A hydraulic ram closes the grapple clamp of a log lifter, and a pair of these lugs joins the ram to the clamp's cross bar. The bar is a 50 × 50 mm hollow section with a 5 mm wall and outer corners of 7.5 mm radius. From its centre, the ram's 25 mm pin lies 93 mm out to one side and 2 mm up, where up is along the clamp's arms, away from their pivot. The ram's eye is 40 wide and 45 in diameter, and turns between the two lugs. Washers of 44 mm hold the pin at both ends. The ram pushes or pulls with up to 19.6 kN, nearly parallel to the arms, shared by both lugs. The need is 200 a year, outdoors.

Each lug takes 9.8 kN at 68 mm from the bar's face, a moment of 667 Nm that tries to peel it off the bar. A lug welded to that face alone would put all of this into a short upright seam. So the profile hooks over the bar: it spans 46 mm of the face and reaches 42 mm across the top, which gives the welds two directions to pull in. About 35 mm of each lies on the flat. The bar's rounded corner leaves a gap of 3 mm in the lug's square notch, which the weld must fill.

At the bar's face the lug is 62 mm high. In 8 mm S355 that makes 667 Nm / 5125 mm³ = 130 MPa, for a load that reverses with every log.

The hole is 25.5 mm. The round end of about 29 mm radius leaves 16 mm of steel round the hole and gives the 44 mm washer a full seat. It is a flat laser-cut piece, and the same one fits on either side of the ram.

The part in OpenSCAD (millimetres):

```openscad
// Clamp lug, drawn flat. The origin is the pivot of the clamp's arms: x runs out toward the ram's pin and y up along the arms.
// The lug's bar is the second of BARS, with its centre at (0, 400).

$fn = 96;
eps = 0.01;

HEAVY = 8;
HITCH_HOLE = 25.5;
BARS = [137, 400];
BAR = 50;
CLAMP_LUG_AT = [93, 402];

// The point (x, z) of a frame that stands at origin and is turned by angle.
function spot(origin, angle, x, z = 0) =
    origin + [x * cos(angle) - z * sin(angle), x * sin(angle) + z * cos(angle)];

function unit(v) = v / norm(v);

// The points of an arc of radius r that rounds corner p between its neighbours.
function arc(before, p, after, r) =
    let (
        u = unit(before - p),
        v = unit(after - p),
        half = acos(u * v) / 2,
        centre = p + unit(u + v) * r / sin(half),
        start = p + u * r / tan(half) - centre,
        from = atan2(start[1], start[0]),
        turn = (180 - 2 * half) * sign(cross(v, u)),
        steps = max(1, ceil(abs(turn) * $fn / 360))
    )
    [for (i = [0 : steps]) centre + r * [cos(from + turn * i / steps), sin(from + turn * i / steps)]];

function xy(c) = [c[0], c[1]];

// A face through corners [x, y] or [x, y, radius].
module outline(corners) {
    n = len(corners);
    polygon([
        for (k = [0 : n - 1])
            let (c = corners[k])
            each len(c) < 3
                ? [c]
                : arc(xy(corners[(k + n - 1) % n]), xy(c), xy(corners[(k + 1) % n]), c[2])
    ]);
}

// The two corners of a round end about centre that points along angle.
function eye(centre, r, angle) = [
    for (side = [1, -1])
        let (p = spot(centre, angle, r, side * r))
        [p[0], p[1], r - 0.5]
];

z = BARS[1];
h = BAR / 2;

difference() {
    linear_extrude(HEAVY)
        outline([
            [h, z - h + 4],
            [h, z + h],
            [-h + 8, z + h],
            [-h + 8, z + h + 16, 8],
            [55, z + h + 16, 30],
            each eye(CLAMP_LUG_AT, 29, -8),
            [50, z - h - 4, 15]
        ]);
    translate([CLAMP_LUG_AT[0], CLAMP_LUG_AT[1], -eps])
        cylinder(d = HITCH_HOLE, h = HEAVY + 2 * eps);
}
```
